- Job: tell two inductive switches in a palletizer's fixed base that the turning column nears the end of its range.
- Datum: the slew axis, column at home, angles anticlockwise from above.
- Switches: 12 mm across, facing up, rated 4 mm on steel. Switch A stands at radius 216.5, 50°; switch B at radius 235, 62°.
- A must be covered from 120° of turn onward, B from 166°, both ways, up to the stop, which the column meets at 168° and can press in to about 179°. B mustn't react to what covers A.
- Carrier: the flat underside of a turning steel ring, radius 209 to 243, 8.5 mm above the switch faces. Its maker taps holes to order, up to 10 deep.
- Fixed or separate parts lie inside radius 206 and outside 247, and below: the base's steel deck stands 0.5 mm above the switch faces.
- Dry hall, some grease. No load.
- 60 a year.

One flat plate can serve both switches, since each track is just an arc opposite its switch at home. Track A runs from 170° to 290° and track B from 228° to 256°; so each end arrives over its switch at the asked angle, whichever way the column turns.

Mild steel is what the switches are rated on. At 6 mm thick it leaves 2.5 mm of the 8.5 mm as sensing gap, inside the rated 4 mm. Both arcs start at radius 208. A's ends at 225, 4 mm short of switch B's edge; B's goes out to 243 and covers that switch fully.

Three M5 screws at 180°, 230° and 280° hold it. They are countersunk, because a cap head, 5 mm high, would strike the deck, 2 mm under the plate. The steel heads also fill their holes in the track.

The outline is laser cut, the holes are drilled and countersunk in a jig, and the plate is zinc plated.

The part in FreeCAD (millimetres):

```python
"""Slew cam. Drawn about the slew axis, as it lies with the column at home; its screws' heads are on z = 0."""

import math

import FreeCAD as App
import Part
from FreeCAD import Vector

CLEAR = {4: 4.5, 5: 5.5, 6: 6.6, 8: 9, 10: 11, 12: 13.5, 16: 17.5}
COUNTERSUNK = {5: (11.2, 3), 10: (22.4, 6)}  # ISO 10642: head, key


def ring_of(count, circle, start=0.0):
    """Points on a bolt circle."""
    return [(circle / 2 * math.cos(a), circle / 2 * math.sin(a)) for a in (math.radians(start + 360 * k / count) for k in range(count))]


def row_of(count, pitch, middle=0.0):
    return [middle + pitch * (k - (count - 1) / 2) for k in range(count)]


class Track:
    def __init__(self, trip, switch_r, switch_at, outer):
        self.trip = trip
        self.switch_r = switch_r
        self.switch_at = switch_at
        self.outer = outer


SLEW_RANGE = 165
SLEW_TRACKS = (Track(120, 216.5, 50, 225), Track(SLEW_RANGE + 1, 235, 62, 243))  # slow down, and final limit
CAM_INNER = 208
CAM_T = 6
CAM_SCREWS = [ring_of(1, 2 * SLEW_TRACKS[0].switch_r, a)[0] for a in row_of(3, 50, SLEW_TRACKS[0].switch_at + 180)]


def countersink(screw, x, y):
    hole_r = CLEAR[screw] / 2
    head_r = COUNTERSUNK[screw][0] / 2
    hole = Part.makeCylinder(hole_r, CAM_T, Vector(x, y, 0))
    head = Part.makeCone(head_r, hole_r, head_r - hole_r, Vector(x, y, 0))
    return hole.fuse(head)


sectors = []
for track in SLEW_TRACKS:
    sector = Part.makeCylinder(track.outer, CAM_T, Vector(0, 0, 0), Vector(0, 0, 1), 360 - 2 * track.trip)
    sector.rotate(Vector(0, 0, 0), Vector(0, 0, 1), track.switch_at + track.trip)
    sectors.append(sector)

part = sectors[0].fuse(sectors[1]).removeSplitter()
part = part.cut(Part.makeCylinder(CAM_INNER, CAM_T + 2, Vector(0, 0, -1)))
for x, y in CAM_SCREWS:
    part = part.cut(countersink(5, x, y))

result = part
Part.show(result)
```
